When a small air slide retracts, its end plate would strike the body metal on metal. A soft stop belongs between them.

Requirements:
- It sits on the rear face of the end plate. There the plate has a 3 mm hole, 2 mm long, that widens to 4 mm for the remaining 4 mm up to the tool face.
- At rest, plate and body are to stand 1.5 mm apart.
- It meets a flat land on the body that is 5.6 mm wide between two cylinder mouths.
- Each stop brings 0.027 J with 53 N of air force behind it, about 270 N at the peak.
- Nothing may stand out of the tool face.
- It goes in by hand and stays in without adhesive.
- -10 to 60 °C, traces of grease; 6,000 a year.

Repeated blows and a push-in fit both suit an elastomer that can be injection moulded, so the bumper is one piece of TPU.

Its head is 1.5 mm thick, which sets the gap between plate and body. At 5.5 mm diameter it nearly fills the 5.6 mm land without reaching the cylinder mouths. The rim is rounded to 0.3 mm, so a flat of 4.9 mm meets the body: 270 N on 18.9 mm² is 14 MPa. Whether the material keeps its thickness at that pressure is a matter for an endurance test.

The shank fills the 3 mm hole. Behind it a barb of 3.8 mm opens into the wider bore and catches by 0.4 mm all round. The barb tapers to 2.6 mm, so it can be pushed through from the rear. It ends 2.5 mm below the tool face.

The part in OpenSCAD (millimetres):

```openscad
// End bumper.

$fn = 96;

LEAD_IN = 0.3;
MOUTH = 0.2;  // the barb's tip is smaller than the shank by this much in radius
BODY_L = 100.5;
TABLE_FRONT = 102;
END_BUMPER_D = 5.5;
END_BUMPER_SHANK = 3;
END_BUMPER_SHANK_L = 2;
END_BUMPER_BARB_D = 3.8;
END_BUMPER_BARB_L = 1.5;
END_BUMPER_T = TABLE_FRONT - BODY_L;

module plug(head_d, head_t, shank_d, shank_l, barb_d, barb_l) {
    rotate_extrude()
        polygon(concat(
            [
                // barb
                [0, -shank_l - barb_l],
                [shank_d / 2 - MOUTH, -shank_l - barb_l],
                [barb_d / 2, -shank_l],
                // shank
                [shank_d / 2, -shank_l],
                [shank_d / 2, 0],
                // head
                [head_d / 2, 0]
            ],
            // rounded top edge
            [for (i = [0 : $fn / 4])
                let (a = i * 360 / $fn)
                [head_d / 2 - LEAD_IN + LEAD_IN * cos(a),
                 head_t - LEAD_IN + LEAD_IN * sin(a)]],
            [[0, head_t]]
        ));
}

plug(
    head_d = END_BUMPER_D,
    head_t = END_BUMPER_T,
    shank_d = END_BUMPER_SHANK,
    shank_l = END_BUMPER_SHANK_L,
    barb_d = END_BUMPER_BARB_D,
    barb_l = END_BUMPER_BARB_L
);
```
